Turning the handwheel of a lathe's carriage drives a small pinion, which turns a larger gear on the rack pinion's shaft. We need that larger gear.

- The handwheel's pinion has 17 teeth of module 1.25 and is 10.5 mm wide. Its axis is 40 mm from the gear's.
- One turn of the handwheel should move the carriage about 20 mm. The rack pinion has 14 teeth of module 1.25.
- The gear's seat on the shaft is 11.95 mm in diameter, with a 4 mm key that stands 1.5 mm out of it.
- Along the shaft there is 10.05 mm between a shoulder and the end of the bearing bush.
- The pocket round the gear has a radius of 33 mm.
- The carriage is pushed along the bed with up to 450 N.
- The pocket is covered, and the gear turns only at hand speed.
- 1,500 pieces a year.

Centres of 40 mm and a 17-tooth pinion leave 2 × 40 / 1.25 − 17 = 47 teeth. One turn of the wheel then moves the carriage π × 17.5 × 17 / 47 = 19.9 mm, as asked. Over its tips the gear is 61.25 mm, which clears the pocket by 2.4 mm all round.

The load is low. 450 N at the rack pinion's 8.75 mm radius is 3.9 N m, or 134 N at this gear's teeth. Over 10 mm of width they bend at 134 / (10 × 1.25 × 0.4), about 27 N/mm². Plain C45 carries that without hardening.

So the gear is a simple disc, turned and then hobbed, with no separate hub. Its 10 mm width fills the space between shoulder and bush with 0.05 mm of play, which keeps it in place without a screw or ring. The 12 mm bore has a keyway 4 mm wide and 1.8 mm deep. The tooth tips are chamfered at both ends.

The model, in CadQuery:

```python
"""Apron gear."""

from math import acos, cos, degrees, pi, radians, sin, tan
import cadquery as cq


def polar(r, angle):
    return r * cos(radians(angle)), r * sin(radians(angle))


BACKLASH = 0.1
EDGE = 0.4
KEY = {4: (4, 2.5, 1.8)}  # DIN 6885: height, depth in shaft, in hub
MODULE = 1.25
TEETH = 47
WIDTH = 10
BORE = 12
KEY_WIDTH = 4


def gear(module, teeth, width):
    """A 20 degree involute spur gear with a tooth on +x, its top at z = 0."""
    pressure, pitch = radians(20), module * teeth / 2
    base, root, tip = pitch * cos(pressure), pitch - module * 1.25, pitch + module
    thickness = module * pi / 2 - BACKLASH

    def flank(r):
        """Half the angle that a tooth takes up at the radius r."""
        roll = acos(min(base / r, 1))
        return degrees(thickness / 2 / pitch + tan(pressure) - pressure - tan(roll) + roll)

    foot = max(base, root - 0.05)
    middle = (foot + tip) / 2
    step = 360 / teeth

    rim = cq.Workplane("XY", origin=(0, 0, -width)).moveTo(*polar(foot, -flank(foot)))
    for i in range(teeth):
        a = i * step
        rim = (
            rim.threePointArc(polar(middle, a - flank(middle)), polar(tip, a - flank(tip)))
            .threePointArc(polar(tip, a), polar(tip, a + flank(tip)))
            .threePointArc(polar(middle, a + flank(middle)), polar(foot, a + flank(foot)))
            .threePointArc(polar(foot, a + step / 2), polar(foot, a + step - flank(foot)))
        )
    disc = cq.Workplane("XY", origin=(0, 0, -width)).circle(root).extrude(width)
    return rim.close().extrude(width).union(disc)


def toothed(module, teeth, width):
    """A gear rim whose teeth are chamfered at both ends."""
    tip, c = module * (teeth + 2) / 2, 0.4 * module
    ring = (
        cq.Workplane("XZ")
        .polyline([
            (tip - 1.5 * c, -width - c / 2),
            (tip + c, -width - c / 2),
            (tip + c, c / 2),
            (tip - 1.5 * c, c / 2),
            (tip + c / 2, -1.5 * c),
            (tip + c / 2, -width + 1.5 * c),
        ])
        .close()
        .revolve(360, (0, 0, 0), (0, 1, 0))
    )
    return gear(module, teeth, width).cut(ring)


keyway = (
    cq.Workplane("XY", origin=(0, 0, -WIDTH))
    .box(BORE / 2 + KEY[KEY_WIDTH][2], KEY_WIDTH, WIDTH, centered=(False, True, False))
)

result = (
    toothed(MODULE, TEETH, WIDTH)
    .faces(">Z")
    .workplane(origin=(0, 0, 0))
    .hole(BORE)
    .edges("%CIRCLE")
    .edges(cq.selectors.RadiusNthSelector(0))
    .chamfer(EDGE)
    .cut(keyway)
)
```
